In the turning drum of a spacecraft actuator, two bearings lie in a 47.635 mm seat between the drum's shoulder and a screwed-on retainer. The room between those two is 8.42 mm long and the bearing pair is nominally 7.94, but its width varies from pair to pair. This part has to take up the difference, so that the outer rings (47.625 mm outside, 45.6 inside) are held without play. A fixed nut, 44.6 mm across, stands in the middle and must not be touched. Sixty drums are built each year.

The gap is 8.42 - 7.94 = 0.48 mm. A shim of 0.5 mm makes the stack 0.02 mm longer than its room, so the retainer nips the outer rings as its screws are drawn up. Holding the drum's depth and the bearing widths that closely would be harder than fitting one small ring.

It is therefore turned and parted off thick, from 303 stainless steel, and ground to the room measured for its own drum and retainer, less the measured width of its pair, plus 0.02 mm. At 60 a year that hand-fitting is acceptable.

The outside is 47.545 mm, which slides down the seat with 0.09 mm of play. The bore, 45.6 mm, matches the outer ring's inside, so the shim presses on that ring only and clears the nut by 0.5 mm all round.

The model, in build123d:

```python
"""Bearing shim."""

from build123d import *

INCH = 25.4
BODY_SLIP = 0.08
MAIN_BEARING = (1.625 * INCH, 1.875 * INCH, 5 / 32 * INCH)  # thin-section angular contact pair
MAIN_BORE, MAIN_OD, MAIN_W = MAIN_BEARING
MAIN_OUTER_LAND = 45.6
SHIM_T = 0.5
SHIM = ([(MAIN_OD - BODY_SLIP, 0), (MAIN_OD - BODY_SLIP, SHIM_T)], [(MAIN_OUTER_LAND, 0), (MAIN_OUTER_LAND, SHIM_T)])


def chamfered(contour):
    """The outside and the inside of a turned contour as (diameter, z), with their chamfers worked in."""
    outside, inside = contour
    loop = outside + inside[::-1]
    corners = []
    for before, (d, z, *chamfer), after in zip(loop[-1:] + loop, loop, loop[1:] + loop):
        ways = [Vector((other[0] - d) / 2, other[1] - z).normalized() * chamfer[0] for other in (before, after) if chamfer]
        corners.append([(d + 2 * way.X, z + way.Y) for way in ways] or [(d, z)])
    return sum(corners[: len(outside)], []), sum(corners[len(outside) :], [])[::-1]


def half_section(contour):
    outside, inside = chamfered(contour)
    with BuildSketch(Plane.XZ) as section:
        Polygon(*[(d / 2, z) for d, z in outside + inside[::-1]], align=None)
    return section.sketch


with BuildPart() as part:
    revolve(half_section(SHIM), Axis.Z)

result = part.part
```
